The wrist of a small robot arm has two flat plates, one above the other, and two upright cheeks that pass through both. Your piece keeps the plates 3 mm apart and locks the cheeks so that they can't slide up or down.

Datum: the wrist's pivot line and middle plane, x ahead. The cheeks are 3 mm thick with inner faces 12.2 mm apart. Each has a notch 3.2 mm high, open to the rear, that ends at x -3.4. An M3 screw clamps the plates together at x -5 in the middle plane.

The cheeks' pivot screws, 3 mm thick, lie on the pivot line and end 5.5 mm from the middle plane. The forearms outside have their inner faces 24.6 mm apart.

A levelling rod pulls on one cheek with 2 N. Dry rooms, 200 a year, assembled by learners.

It slides in from behind between the plates, so it is a flat cross, laser-cut from 3 mm MDF, whose thickness sets the gap.

The arms are 3 mm wide and pass through both cheeks' notches. They span 24.2 mm, 0.2 mm short of the forearm on each side. Once the screw is in, neither cheek can leave.

The middle is 12 mm wide, 0.1 mm clear of each cheek, which keeps the key square while it slides in. It is 6.6 mm long, with a 3.2 mm hole for the clamping screw and 1.7 mm of board before and behind it.

The pivot screws limit it at the front. They reach 1.5 mm behind the pivot line and end inside the key's width. With the hole at x -5 the key's front edge lies at x -1.7, so it passes them by 0.2 mm.

The part in CadQuery (millimetres):

```python
"""Wrist key. Spaces the wrist plates; its arms lock both cheeks.

The origin is on the clamping screw's axis, 5 mm behind the pivot line, at the key's underside.
"""

import cadquery as cq

T = 3  # each batch is gauged, 3 to 3.2; slots and lanes follow it
TAB_PLAY = 0.2
PLAY = 0.2  # on each side of a link, set by easing its pivot screw
LANE = T + PLAY
WIDE_LANE = T + 2 * PLAY  # where one frame straddles another, so that a board 0.2 thicker still runs free
CLEAR = 3.2  # M3 clearance
SERVO_EAR_T = 2.5
SERVO_UP = 7.2
SERVO_TOP = SERVO_UP + 4.3
HORN_SEAT = SERVO_TOP + 3.4  # underside of the horn's arm
WALL_IN = 23.2
WALL_OUT = WALL_IN + T
SERVO_OUT = WALL_OUT + SERVO_EAR_T
CRANK_LANE = SERVO_OUT - HORN_SEAT
RIGHT_UPPER_LANE = -CRANK_LANE - T
PUSH_ROD_LANE = CRANK_LANE - LANE
LEFT_FORE_LANE = PUSH_ROD_LANE - LANE
LEFT_UPPER_LANE = LEFT_FORE_LANE - WIDE_LANE
RIGHT_FORE_LANE = RIGHT_UPPER_LANE - WIDE_LANE
ARM_MID = (RIGHT_UPPER_LANE + LEFT_UPPER_LANE + T) / 2
FORE_WEB_W = LEFT_FORE_LANE - RIGHT_FORE_LANE - T
LUG_LANE = RIGHT_FORE_LANE + LANE + T
CHEEK_Y = ARM_MID - LUG_LANE - T / 2
WRIST_W = FORE_WEB_W - 2 * PLAY
KEY_L = 6.6
TONGUE_W = 2 * CHEEK_Y - T - TAB_PLAY

arms = cq.Workplane("XY").rect(T, WRIST_W).extrude(T).edges("|Z").fillet(1)

key = (
    cq.Workplane("XY")
    .rect(KEY_L, TONGUE_W)
    .extrude(T)
    .union(arms)
    .faces(">Z")
    .workplane(origin=(0, 0, 0))
    .hole(CLEAR)
)

result = key
```
